A cleaning robot's upper body tips back 60° for service, with its tanks empty. On the right, one piece has to stiffen the 3 mm floor plate under that body and link it to hinge and damper. 800 a year.

Datum: x from the centre line (right negative), y rearward from the drive axle, z from the floor; mm.
- Floor plate: top at z 290, inner edge at x −179, with notches 6 deep and 40.3 long about y −420, −200 and 20.
- Battery: out to x −176.5, back to y 58. A tank leg begins at x −186.5, back to y 70. Above z 480 the tank also spans the battery, and reaches back to y 105.
- Hinge: a bush with a 12 mm seat, 6 long, at y 189, z 320. The fixed bracket's face is at x −168.
- Damper: its upper eye turns in the plane x −148 at y 126, z 536, on a 16 mm boss, and pulls or pushes up to 1,800 N, close to upright. Its lower eye turns on a fixed 16 mm boss at y 112, z 312, which runs from x −153 to −178 and so crosses this piece's plane.
- End stop: another 16 mm boss at y 144.7, z 327.8.

Beside the battery there is a gap of only 10 mm, while the hinge lies further inboard. One strip of 6 mm S235 serves both: it stands at x −179 to −185 along the battery, and a joggle between y 68 and 92 brings it in to −160.5 to −166.5, which leaves 1.5 mm to the hinge bracket. It is laser-cut and bent; three tabs drop into the plate's notches for welding.

Along the plate it is 14 mm high in front and grows to 70 near the hinge, where the load gathers. Behind y 100 its underside is cut away, so that it swings past the damper's lower boss with 4 mm to spare. A post then rises, 7 mm behind the tank, to the damper's eye. The damper's force runs nearly along this post, but 15.5 mm beside its middle: 1,800 × 15.5 = 27.9 Nm on a section of about 30 × 6, or 155 MPa, plus 10 MPa of direct stress. The yield is 235.

The hinge hole is reamed to 12 mm for its bush, with 4 mm of steel left round it at the rear. Both boss holes have 0.2 mm of play for welding.

CAD program (build123d, mm):

```python
"""Right spar."""

import math
from build123d import *

def around(radius, degrees, about=(0, 0)):
    return about[0] + radius * math.cos(math.radians(degrees)), about[1] + radius * math.sin(math.radians(degrees))


CHASSIS_Z = 280  # top of the chassis plate
BODY_FLOOR = 290
BUSH_GAP = 1.5
TILT_AT, TILT = (189, 320), 60
CRADLE_T, SPAR_T, SPAR_X, LEAF_X = 3, 6, 179, 160.5  # a spar's inner face beside the batteries, and at the hinge
CRADLE_Z, PEDESTAL_X = BODY_FLOOR - CRADLE_T, LEAF_X + SPAR_T + BUSH_GAP
SPAR_TABS, SPAR_TAB_L, JOGGLE_Y = (-420, -200, 20), 40, (68, 92)
SPAR = [(100, BODY_FLOOR), (100, 324, 4), (126, 324, 8), (150, 310, 20), (199, 310, 9.9), (199, 330, 9.9), (150, 372, 30), (140, 550, 13), (112, 550, 13), (112, 460),
        (100, 360), (60, 360), (-120, 330), (-465, 304, 6), (-465, BODY_FLOOR)]
STRUT_TOP = (126, 536)
WELD_BOSS = (16, 25)
TILT_STOP, TILT_STOPPED = (around(45, angle, TILT_AT) for angle in (170, 170 - TILT))  # a boss in each spar, which lands on the fixed hinge bracket


def outline(corners, plane=Plane.XY):
    """A closed wire through the corners, each rounded to its radius."""
    spots, runs, edges = [plane.from_local_coords((c[0], c[1], 0)) for c in corners], [], []
    for i, (corner, spot) in enumerate(zip(corners, spots)):
        a, b = (spots[i - 1] - spot).normalized(), (spots[(i + 1) % len(spots)] - spot).normalized()
        half, radius = math.radians(a.get_angle(b)) / 2, corner[2] if len(corner) > 2 else 0
        back, crown = radius / math.tan(half), radius / math.sin(half) - radius
        runs.append((spot + a * back, spot + (a + b).normalized() * crown, spot + b * back) if radius else (spot,))
    for run, following in zip(runs, runs[1:] + runs[:1]):
        if len(run) == 3:
            edges.append(Edge.make_three_point_arc(*run))
        if (following[0] - run[-1]).length > 1e-6:
            edges.append(Edge.make_line(run[-1], following[0]))
    return Wire(edges)


def prism(corners, plane, start, end):
    return Solid.extrude(Face(outline(corners, plane.offset(start))), plane.z_dir * (end - start))


def tabs(middles, length, root, tip):
    """The corners of tabs along an edge, in the order of their middles."""
    way = math.copysign(length / 2, middles[-1] - middles[0])
    return [(u + s * way, v) for u in middles for s, v in ((-1, root), (-1, tip), (1, tip), (1, root))]


def rod(d, start, end):
    way = Vector(end) - Vector(start)
    return Solid.make_cylinder(d / 2, way.length, Plane(start, z_dir=way))


def folded(line, t):
    """The section of sheet t thick along a middle line, bent to an inner radius of t."""
    spots, sides = [Vector(*p) for p in line], []
    ways = [(b - a).normalized() for a, b in zip(spots, spots[1:])]
    for hand in HANDS:
        side = []
        for spot, a, b in zip(spots, ways[:1] + ways, ways + ways[-1:]):
            corner = spot + Vector(-a.Y - b.Y, a.X + b.X) * (hand * t / 2 / (1 + a.dot(b)))
            turn = a.cross(b).Z * hand
            side.append((corner.X, corner.Y, *([] if abs(turn) < 1e-9 else [t if turn > 0 else 2 * t])))
        sides.append(side)
    return sides[0] + sides[1][::-1]


HANDS = (1, -1)  # left, right
SIDE = Plane.YZ


def make_left_spar():
    """Stiffens the floor plate, and steps inward behind the batteries to its hinge and damper."""
    beside, behind = SPAR_X + SPAR_T / 2, LEAF_X + SPAR_T / 2
    holes = [(TILT_AT, 12), (STRUT_TOP, WELD_BOSS[0] + 0.2), (TILT_STOP, WELD_BOSS[0] + 0.2)]
    with BuildPart() as part:
        add(prism(folded([(beside, -500), (beside, JOGGLE_Y[0]), (behind, JOGGLE_Y[1]), (behind, 220)], SPAR_T), Plane.XY, CHASSIS_Z, 600))
        add(prism(SPAR + tabs(SPAR_TABS, SPAR_TAB_L, BODY_FLOOR, CRADLE_Z), SIDE, LEAF_X - 5, SPAR_X + 10), mode=Mode.INTERSECT)
        add([rod(d, (LEAF_X - 1, *spot), (PEDESTAL_X, *spot)) for spot, d in holes], mode=Mode.SUBTRACT)
    return part.part


with BuildPart() as part:
    mirror(make_left_spar(), Plane.YZ)

result = part.part
```
